This part carries a toilet fill valve; a diaphragm in its head controls the supply. Sizes in mm, heights from the supply end.

- 0 to 38: 15/16-14 male thread for supply coupling and lock nut; a 40 washer bears upward at 48.
- 18: stop for a 16.4 filter disc, fitted from below.
- 68 to 305.5: outlet tube, 11 outside, 8.4 bore, 23 off axis on the hose's side, inserted from below.
- 310: a 6 bore hose 15 to one side, a ballast jet 15 to the other, both pointing forward.
- 319.5: diaphragm's sealing centre, 12 across. Its foot, 18.4 to 24.4 across, rests at 321.
- 319.8: O-ring, 2 thick, on a 40.2 gland.
- 318.6: tops of the cap's four hooks, 26 inner radius, 35 degree turn; a key 5.5 wide drops into one lug.

The inlet holds 1.03 MPa; the cap pulls up with 417 N. Water is at 5 to 45 °C. We need 300,000 a year.

One PP injection moulding avoids pressure joints between inlet, stem and head. The mould splits along the stem. Two cores form the waterway and meet at a 7.2 mm waist, so both bores taper towards it; 41 mm² remains there.

The thread's root is the most stressed ring: radii of 8.6 and 10.75 mm give 4.7 MPa at 1.03 MPa. Four ribs stiffen the slim stem.

The flange has a flat 17 mm from the axis. Without it, the tube could not be pushed up from below, nor could the mould's pin for its eye and socket be withdrawn. The socket is 0.2 mm a side tight on the tube.

Four lugs, each 33 degrees long and 4.2 mm deep, share the cap's 417 N. At 25.6 mm radius, shear is 104 / (14.7 × 4.2) = 1.7 MPa.

Around the 8.6 mm seat, a bed with 16 narrow slots backs the diaphragm while letting water out. The jet passes a 1.5 mm orifice, to limit its force.

CAD program (CadQuery, mm):

```python
"""Body."""

from math import radians, tan
import cadquery as cq

DRAFT = 1
FINE_DRAFT = 0.6
PLAY = 0.2
THREAD_R, PITCH_R, PITCH, THREAD_DEPTH, THREAD_TURNS = 11.85, 11.26, 25.4 / 14, 1.1, 22
FLANGE_R, FLANGE_Z, FLANGE_T = 21, 48, 4
STEM_FOOT_R, STEM_TOP_R = 9.5, 6.5
RIB_FOOT_R, RIB_TOP_R, RIB_T, FLARE_H, FLARE_R, GUSSET = 11.6, 8.2, 2.4, 12, 16, 13.5
RING_R, RING_Z, RING_T = 11.6, 136, 2
TAB_Y, TAB_Z, TAB_W, TAB_H = -14.5, 58, 11, 16
EJECTOR_R, EJECTORS, EJECTOR_BLEND = 1.8, ((-13.5, 55.5), (-11, 110)), 7
INLET_R, WAIST_R, WAIST_Z = 8.6, 3.6, 250  # the two cores meet at the waist
FILTER_SEAT_R = 8.3
FILTER_Z = 18
TUBE_R, TUBE_WALL, TUBE_Y, TUBE_END = 5.5, 1.3, 23, 68
SOCKET_R, SOCKET_Z, SOCKET_DEPTH, SOCKET_GRIP = 7.1, 298.5, 7, 0.2
STAY_Y, STAY_T, STAY_Z, EYE_Z, EYE_H, EYE_R = 17, 1.8, 80, 168, 6, TUBE_R + PLAY
DECK_Z, DECK_T = 326, 3
CUP_R, CUP_BOTTOM, CUP_WALL, CUP_FLOOR, CUP_ROUND = 24.7, -21.5, 3, -19, 3.5
NOZZLE_R, NOZZLE_Y, NOZZLE_Z, JET_END = 4, 15, -16, 35
JET_R, ORIFICE_R, ORIFICE_END, REFILL_R, BORE_START = 1.9, 0.8, 19, 2.2, 12.5
NIPPLE_R, NIPPLE_ROOT, NIPPLE_END, BARB_R, BARB_X = 3.1, 28, 39, 3.6, 35
SEAT_R = 4.3
SEAT_Z = -6.5
SEAT_H = 0.5
PORTS, PORT_W, PORT_MOUTH = 16, 0.8, 2.6
BEAD_R = 9.2
FOOT_R = 12.2
LAND_Z = -5
CENTRE_R = 6
BRACES = 8
BRACE_T = 2.4
CUP_BRACE_Z = -11
BAND_R = 25.6
LUG_R = 28.2
LUG_T = 4.2
HOOK_ROOT = 0.6
LUG_BEVEL = 1.1
LUG_ARC = 33
LUG_ANGLE = -63
LUG_STARTS = [LUG_ANGLE + 90 * k for k in range(4)]
RIM_Z = -DECK_T - PLAY
CAP_R = 32.5
KEY_R = 28.6
KEY_ANGLE = -53
KEY_T = 2.8
KEY_SHANK = 4.4
KEY_BARB = 0.55


def turned(*outline, arc=360, start=0):
    """An (r, z) outline revolved about Z."""
    part = cq.Workplane("XZ").polyline(outline).close().revolve(arc, (0, 0, 0), (0, 1, 0))
    return part.rotate((0, 0, 0), (0, 0, 1), start)


def drafted(outline, z0, z1, angle=DRAFT):
    """A plan extruded from z0 to z1; it narrows on the way, or widens if the angle is negative."""
    inset = abs(z1 - z0) * tan(radians(angle))
    near = [cq.Vector(x, y, z0) for x, y in outline]  # counterclockwise
    far = []
    for before, corner, after in zip(near[-1:] + near[:-1], near, near[1:] + near[:1]):
        u, v = (corner - before).normalized(), (after - corner).normalized()
        far.append(corner + (v - u) * (inset / u.cross(v).z) + cq.Vector(0, 0, z1 - z0))
    sides = [[near[i - 1], near[i], far[i], far[i - 1]] for i in range(len(near))]
    faces = [cq.Face.makeFromWires(cq.Wire.makePolygon(points, close=True)) for points in [near, far] + sides]
    return cq.Workplane(obj=cq.Solid.makeSolid(cq.Shell.makeShell(faces)))


def plan(x0, x1, y0, y1):
    return [(x0, y0), (x1, y0), (x1, y1), (x0, y1)]


def thread_groove(inner, outer, pitch_r, opens):
    """One right-hand turn of a 60 degree groove that starts on +Y at z = 0, and opens outward (1) or inward (-1)."""
    a, b = (PITCH / 4 + opens * (r - pitch_r) * tan(radians(30)) for r in (inner, outer))
    path = cq.Wire.makeHelix(PITCH, PITCH, inner)
    turn = (
        cq.Workplane("XZ")
        .polyline([(inner, -a), (outer, -b), (outer, b), (inner, a)])
        .close()
        .sweep(path, isFrenet=True)
    )
    return turn.rotate((0, 0, 0), (0, 0, 1), 90)


def key_slot(play, z0, z1, outer):
    """The key's way through the cap or a lug."""
    half = KEY_SHANK / 2 + play
    slot = drafted(plan(KEY_R - KEY_T / 2 - 0.1, outer, -half, half), z0, z1, -DRAFT)
    return slot.rotate((0, 0, 0), (0, 0, 1), KEY_ANGLE)


foot, neck, floor, rim = FLANGE_Z + FLANGE_T, DECK_Z + CUP_BOTTOM, DECK_Z + CUP_FLOOR, DECK_Z + RIM_Z
seat, land, bore = DECK_Z + SEAT_Z, DECK_Z + LAND_Z, CUP_R - CUP_WALL
jet, refill = (cq.Location((0, y, DECK_Z + NOZZLE_Z), (0, 90, 0)) for y in (-NOZZLE_Y, NOZZLE_Y))

# Shank, flange, stem and cup
body = turned((0, 0), (THREAD_R - 1.3, 0), (THREAD_R, 1.3), (THREAD_R, FLANGE_Z), (FLANGE_R, FLANGE_Z + 0.3), (FLANGE_R, foot - 0.4),
              (STEM_FOOT_R, foot), (STEM_TOP_R, neck), (CUP_R, neck + 0.6), (CUP_R, rim), (0, rim))
body = body.edges(cq.selectors.RadiusNthSelector(-1)).edges("<Z").fillet(CUP_ROUND)

# Four ribs, flared at the flange and under the cup, and a ring
flare = (
    cq.Workplane("XZ")
    .polyline([(RIB_FOOT_R, foot + FLARE_H), (RIB_TOP_R, neck - GUSSET), (GUSSET, neck + 1),
               (0, neck + 1), (0, foot - 1), (FLANGE_R - 2, foot - 1)])
    .radiusArc((RIB_FOOT_R, foot + FLARE_H), FLARE_R)
    .close()
    .revolve(360, (0, 0, 0), (0, 1, 0))
)
blade = cq.Workplane("XY").polyline([(-60, 0), (0, -RIB_T / 2), (60, 0), (0, RIB_T / 2)]).close().extrude(DECK_Z)
for angle in (0, 90):
    body = body.union(flare.intersect(blade.rotate((0, 0, 0), (0, 0, 1), angle)))
ring = turned((0, -RING_T * 0.7), (RING_R - 0.4, -RING_T / 2), (RING_R, 0), (RING_R - 0.4, RING_T / 2), (0, RING_T * 0.7))
body = body.union(ring.translate((0, 0, RING_Z)))

# Tab and ejector pads on the rib at -Y, the jet's side
tab = cq.Workplane("XY").box(RIB_T, TAB_W, TAB_H).edges("|X").fillet(3).translate((0, TAB_Y, TAB_Z))
pad = cq.Workplane("YZ").center(*EJECTORS[1]).circle(EJECTOR_R + 1.4).extrude(RIB_T / 2, both=True)
blend = (
    cq.Workplane("YZ")
    .center(*EJECTORS[1])
    .polyline([(1, -EJECTOR_BLEND), (1, EJECTOR_BLEND), (-EJECTOR_R - 1, 1.5), (-EJECTOR_R - 1, -1.5)])
    .close()
    .extrude(RIB_T / 2, both=True)
)
ejectors = cq.Workplane("YZ").pushPoints(EJECTORS).circle(EJECTOR_R).extrude(RIB_T / 2 + 0.4, both=True)
body = body.union(tab).union(pad.union(blend)).union(ejectors)

# Stay, eye and socket for the down tube, which passes a flat on the flange
stay = (
    cq.Workplane("YZ")
    .polyline([(STEM_TOP_R, foot - 1), (STAY_Y, foot - 1), (STAY_Y, STAY_Z), (STEM_TOP_R, STAY_Z + 3)])
    .close()
    .extrude(STAY_T / 2, both=True)
)
eye_stay = (
    cq.Workplane("YZ")
    .polyline([(STEM_TOP_R, EYE_Z - EYE_H), (STAY_Y - 0.3, EYE_Z - 2.5), (STAY_Y - 0.3, EYE_Z + 2.5), (STEM_TOP_R, EYE_Z + EYE_H)])
    .close()
    .extrude(STAY_T / 2, both=True)
)
body = body.union(stay).union(eye_stay)
# A flat gusset braces the eye against knocks from the side
gusset = (
    cq.Workplane("XY", origin=(0, 0, EYE_Z))
    .polyline([(-5.5, 5), (5.5, 5), (3.2, STAY_Y - 0.2), (-3.2, STAY_Y - 0.2)])
    .close()
    .extrude(RIB_T, both=True)
)
web = (
    cq.Workplane("XZ", origin=(0, 0, EYE_Z))
    .polyline([(-40, 0), (0, -RIB_T / 2), (40, 0), (0, RIB_T / 2)])
    .close()
    .extrude(70, both=True)
)
body = body.union(gusset.intersect(web))
flat = (
    cq.Workplane("XY", origin=(0, 0, FLANGE_Z))
    .polyline([(-SOCKET_R, STAY_Y), (SOCKET_R, STAY_Y), (FLANGE_R, STAY_Y - 0.3), (0, 50), (-FLANGE_R, STAY_Y - 0.3)])
    .close()
    .extrude(TUBE_END - FLANGE_Z)
)
body = body.cut(flat)
eye = turned((EYE_R + 0.1, -EYE_H / 2), (SOCKET_R, 0.1 - EYE_H / 2), (SOCKET_R, EYE_H / 2 - 0.1), (EYE_R, EYE_H / 2))
body = body.union(eye.translate((0, TUBE_Y, EYE_Z)))
socket = turned((0, SOCKET_Z), (SOCKET_R, SOCKET_Z), (SOCKET_R, floor + 6.6), (0, floor + 7))
body = body.union(socket.translate((0, TUBE_Y, 0)))

# Jet nozzle and barbed hose nipple
nozzle = turned((0, 0), (NOZZLE_R + 0.2, 0), (NOZZLE_R - 0.2, JET_END), (0, JET_END))
body = body.union(nozzle.val().moved(jet))
nipple = turned((0, 0), (NOZZLE_R + 0.2, 0), (NOZZLE_R - 0.1, NIPPLE_ROOT), (NIPPLE_R, NIPPLE_ROOT), (NIPPLE_R, BARB_X - 0.1),
                (BARB_R, BARB_X), (NIPPLE_R - 0.2, NIPPLE_END), (0, NIPPLE_END))
body = body.union(nipple.val().moved(refill))

# Bayonet lugs on a thickened rim, one with a notch for the key
lug = rim - LUG_T
body = body.union(turned((bore, lug - 3), (CUP_R, lug - 3), (BAND_R, lug), (BAND_R, rim), (bore, rim)))
for start in LUG_STARTS:
    body = body.union(turned((bore, lug), (LUG_R - HOOK_ROOT, lug), (LUG_R, lug + HOOK_ROOT), (LUG_R, rim - LUG_BEVEL),
                             (LUG_R - LUG_BEVEL, rim), (bore, rim), start=start, arc=LUG_ARC))
body = body.cut(key_slot(KEY_BARB + 0.15, lug, rim, CAP_R))

# Outlet chamber: the seat, a bed that backs the diaphragm, with slots that are narrowest under its web, and braces to the wall
bed, kerb = seat - SEAT_H, FOOT_R + 0.3
body = body.cut(turned((SEAT_R + 0.8, seat), (SEAT_R + 1.2, bed), (CENTRE_R + 0.3, bed), (CENTRE_R + 0.9, land - 0.8), (BEAD_R - 1, land - 0.8),
                       (BEAD_R - 0.3, land), (kerb, land), (kerb + 0.1, land + 0.6), (kerb + 0.9, land + 0.6), (kerb + 1.1, floor),
                       (bore - 0.3, floor), (bore, rim - 1.2), (bore + 0.6, rim), (0, rim), (0, seat)))
port = drafted([(STEM_TOP_R, -PORT_W / 2), (BEAD_R, -PORT_W / 2), (kerb + 2, -PORT_MOUTH / 2), (kerb + 2, PORT_MOUTH / 2),
                (BEAD_R, PORT_W / 2), (STEM_TOP_R, PORT_W / 2)], floor, land + 1, -FINE_DRAFT)
for k in range(PORTS):
    body = body.cut(port.rotate((0, 0, 0), (0, 0, 1), (k + 0.5) * 360 / PORTS))
brace = drafted(plan(kerb, bore + 0.5, -BRACE_T / 2, BRACE_T / 2), floor - 0.5, DECK_Z + CUP_BRACE_Z)
for k in range(BRACES):
    body = body.union(brace.rotate((0, 0, 0), (0, 0, 1), (k + 0.5) * 360 / BRACES))

# Waterways
body = body.cut(turned((0, 0), (INLET_R, 0), (FILTER_SEAT_R, FILTER_Z - 3), (FILTER_SEAT_R, FILTER_Z),
                       (FILTER_SEAT_R - 0.6, FILTER_Z), (FILTER_SEAT_R - 0.9, FLANGE_Z), (STEM_FOOT_R - 2.4, foot),
                       (WAIST_R + 0.6, WAIST_Z), (WAIST_R, WAIST_Z), (SEAT_R, seat), (0, seat)))
# The tube's socket has a lead-in, and squeezes the tube by more than its tolerance
shoulder, fit, way = SOCKET_Z + SOCKET_DEPTH, TUBE_R - SOCKET_GRIP, TUBE_R - TUBE_WALL
tube_way = turned((0, SOCKET_Z), (EYE_R, SOCKET_Z), (fit, SOCKET_Z + 1.5), (fit, shoulder), (way, shoulder),
                  (way - 0.1, floor + 4.8), (0, floor + 4.8))
body = body.cut(tube_way.translate((0, TUBE_Y, 0)))
refill_way = turned((0, BORE_START), (REFILL_R - 0.25, BORE_START), (REFILL_R, NIPPLE_END), (0, NIPPLE_END))
body = body.cut(refill_way.val().moved(refill))
# An orifice slows the jet: it strikes the lever that carries the float, and must not push it shut
jet_way = turned((0, BORE_START), (ORIFICE_R - 0.1, BORE_START), (ORIFICE_R, ORIFICE_END), (JET_R - 0.2, ORIFICE_END),
                 (JET_R, JET_END), (0, JET_END))
body = body.cut(jet_way.val().moved(jet))

# Thread
groove = thread_groove(THREAD_R - THREAD_DEPTH, THREAD_R + 0.1, PITCH_R, 1).val()
turns = [groove.moved(cq.Location((0, 0, k * PITCH))) for k in range(-1, THREAD_TURNS)]
body = body.cut(cq.Workplane("XY").newObject(turns))

result = body
```
